A low, wide door closes the ash compartment under a wood stove. Any leak here feeds the fire, so it must seal on rope. 3,000 a year.

Datum: the compartment's front face, centre of the opening, z = 0 at its lower edge.

- Opening: 322 mm wide at the bottom, 352 at the top, 70 high.
- Hinge: a 6 mm upright pin at x = 201, 20 mm ahead of the face. The fixed lugs occupy z = 6 to 16 and 69 to 79.
- Latch: a 10 mm stem at x = −140, z = 58. Its tongue, 12 × 42 × 3 mm, turns 75° from upright, anticlockwise seen from the front, 11 to 14 mm behind the face. The door must stop it at both ends; a hard push presses it on a stop with about 400 N, 16 mm from the axis.
- A 14 mm spring and a 5 mm nut sit between door and tongue.
- Rope: 9.5 mm, lying 6.5 mm thick.
- The plate above is at z = 88.

Seal, hinge lugs, bearing and stops can all be cast in, so the door is one grey iron piece. It is sand cast face down with its rope groove, then drilled and painted.

It follows the opening and laps it by 14 mm above and below, and by 12 to 16 at the ends. The panel is 6 mm thick inside a frame 23 mm deep. The groove in the frame is 4.5 mm deep, so the rope stands 2 mm proud and keeps iron off iron. It is 9 mm wide above and below; at the ends it narrows from 10 at the foot to 7.5 at the top, where the rope is packed tighter.

Two 10 mm lugs fit between the fixed ones, and the lower rests on its neighbour. A boss gives the stem a bearing 20 mm long and the spring its seat.

Two ribs, 33 mm high, reach back to the tongue as its stops. At 400 N an 8.5 mm thick rib, 21 mm long, bends to about 50 MPa at its root. The upper stop and the boss are also tied to the frame by ribs.

The part in FreeCAD (millimetres):

```python
"""Ash door.

The origin lies on the floor under the middle of the stove, with y to the rear; the brief's datum is at (0, -188, 124)."""

from math import radians, sin, tan

import FreeCAD as App
import Part
from FreeCAD import Vector

WEB = 6
DRAFT = 1.5
CAST_R = 2
ROPE_W, ROPE_T, DOOR_GAP = 9, 6.5, 2  # 9.5 mm rope as it lies, squeezed by a third
GROOVE = ROPE_T - DOOR_GAP
LUG_R = 8
SPRING_L = 14
ASH_HALF = 190
ASH_FOOT_HALF = 175
ASH_Z = 110
ASH_TOP = 208
ASH_FRONT = -188
ASH_FACE = -213
ASH_BOSS_Y = -216
ASH_PIN_X = 201
ASH_PIN_Y = -208
ASH_PIN_D = 6
ASH_LUG_H = 10
ASH_LUG_ZS = (140, 182)
STEM_X = -140
STEM_Z = 182
STEM_D = 10
TONGUE_T = 3
TONGUE_W = 12
TONGUE_TURN = 75
RAMP_H = 5
NUT_T = 5

REAR = Vector(0, 1, 0)
FRONT = Vector(0, -1, 0)


def rounded(y, corners):
    """A closed wire at depth y, from corners given as x, z and radius."""
    points = [Vector(x, y, z) for x, z, _ in corners]
    arcs = []
    for i, (_, _, radius) in enumerate(corners):
        corner = points[i]
        before = (points[i - 1] - corner).normalize()
        after = (points[(i + 1) % len(points)] - corner).normalize()
        half_angle = before.getAngle(after) / 2
        setback = radius / tan(half_angle)
        middle = (before + after).normalize() * (radius / sin(half_angle) - radius)
        arcs.append(Part.Arc(corner + before * setback, corner + middle, corner + after * setback))
    edges = []
    for arc, following in zip(arcs, arcs[1:] + arcs[:1]):
        edges.append(arc.toShape())
        edges.append(Part.LineSegment(arc.EndPoint, following.StartPoint).toShape())
    return Part.Wire(edges)


def mirrored(y, half):
    """A closed outline from the points of its right half."""
    return rounded(y, [*half, *[(-x, z, radius) for x, z, radius in reversed(half)]])


def ash_outline(y, inset):
    return mirrored(
        y,
        [
            (ASH_FOOT_HALF - inset, ASH_Z + inset, 20 - inset),
            (ASH_HALF - inset, ASH_TOP - inset, max(8 - inset, 3)),
        ],
    )


def slab(y, inset, end_y, end_inset):
    """The door's outline, lofted from one depth to another."""
    return Part.makeLoft([ash_outline(y, inset), ash_outline(end_y, end_inset)], True)


def rectangle(y, us, vs, inset, radius):
    left, right = min(us) + inset, max(us) - inset
    bottom, top = min(vs) + inset, max(vs) - inset
    r = radius - inset
    return rounded(y, [(left, bottom, r), (right, bottom, r), (right, top, r), (left, top, r)])


def rib(y, us, vs, height):
    """A drafted rib, standing height into the door from depth y."""
    top = rectangle(y + height, us, vs, height * tan(radians(DRAFT)), 2.5)
    return Part.makeLoft([rectangle(y, us, vs, 0, 2.5), top], True)


def boss(x, y, z, d, height):
    """A round boss, d across at the top, drafted and blended into the wall."""
    root = d / 2 + height * tan(radians(DRAFT))
    body = Part.makeCone(root, d / 2, height, Vector(x, y, z), REAR)
    body = body.fuse(Part.makeCylinder(root + 3.5, 1, Vector(x, y - 1, z), REAR))
    root_edges = [e for e in body.Edges if isinstance(e.Curve, Part.Circle) and abs(e.Curve.Radius - root) < 1e-4]
    return body.makeFillet(2.5, root_edges)


def knuckle(pin, root_x, z, height):
    """A hinge lug from root to the pin, drafted from its parting."""
    reach = root_x - pin[0]
    sides = Part.makePolygon(
        [
            Vector(0, -LUG_R, 0),
            Vector(reach, -LUG_R - 0.6, 0),
            Vector(reach, LUG_R + 0.6, 0),
            Vector(0, LUG_R, 0),
        ]
    )
    nose = Part.Arc(Vector(0, LUG_R, 0), Vector(LUG_R, 0, 0), Vector(0, -LUG_R, 0)).toShape()
    lug = Part.Face(Part.Wire([*sides.Edges, nose])).extrude(Vector(0, 0, height))
    draft = 40 * tan(radians(1.2))
    profile = [(0, 0), (40, draft), (40, height - draft), (0, height), (-40, height - draft), (-40, draft), (0, 0)]
    drafted = Part.Face(Part.makePolygon([Vector(-50, v, w) for v, w in profile])).extrude(Vector(100, 0, 0))
    return lug.common(drafted).translated(Vector(pin[0], pin[1], z))


TONGUE_Y = ASH_FRONT + WEB + RAMP_H

inside, back = ASH_FACE + WEB, ASH_FRONT - DOOR_GAP

door = slab(ASH_PIN_Y, 0, ASH_FACE, 4).fuse(slab(ASH_PIN_Y, 0, back, 0.5))
door = door.cut(slab(inside, 17, back, 16))

groove = Part.Face(ash_outline(back, 4)).extrude(FRONT * GROOVE)
groove = groove.cut(Part.Face(ash_outline(back, 4 + ROPE_W)).extrude(FRONT * GROOVE))
groove_floor = min(groove.Faces, key=lambda face: face.CenterOfMass.y)
groove = groove.makeFillet(CAST_R, groove_floor.Edges)
door = door.cut(groove)

for z in ASH_LUG_ZS:
    door = door.fuse(knuckle((ASH_PIN_X, ASH_PIN_Y), ASH_FOOT_HALF - 3, z, ASH_LUG_H))

pad_h = ASH_FACE - ASH_BOSS_Y
door = door.fuse(Part.makeCone(16, 16 - pad_h * tan(radians(35)), pad_h, Vector(STEM_X, ASH_FACE, STEM_Z), FRONT))
spring_seat = TONGUE_Y - NUT_T - SPRING_L - inside
door = door.fuse(boss(STEM_X, inside, STEM_Z, 23, spring_seat))
# ties the boss to the rim
door = door.fuse(rib(inside, (STEM_X - 11, STEM_X + 16), (STEM_Z + 1, ASH_TOP - 14), spring_seat - 0.5))

reach = TONGUE_Y + TONGUE_T - inside
side = TONGUE_W / 2 - (reach - TONGUE_T) * tan(radians(DRAFT))
for turn, s in ((0, -1), (TONGUE_TURN, 1)):  # the tongue's two stops
    stop = rib(inside, (s * side, s * (side + 8.5)), (-32, -11), reach)
    door = door.fuse(stop.rotated(Vector(0, 0, 0), FRONT, turn).translated(Vector(STEM_X, 0, STEM_Z)))
# ties the upper stop to the rim
door = door.fuse(rib(inside, (STEM_X + 13, STEM_X + 36), (STEM_Z - 1, ASH_TOP - 14), back - inside - 1))

stem_hole = Part.makeCylinder((STEM_D + 0.2) / 2, 24, Vector(STEM_X, ASH_BOSS_Y, STEM_Z), REAR)
pin_hole = Part.makeCylinder(
    (ASH_PIN_D + 0.2) / 2,
    ASH_LUG_ZS[1] - ASH_LUG_ZS[0] + ASH_LUG_H + 2,
    Vector(ASH_PIN_X, ASH_PIN_Y, ASH_LUG_ZS[0] - 1),
)
result = door.cut(stem_hole).cut(pin_hole).removeSplitter()
Part.show(result)
```
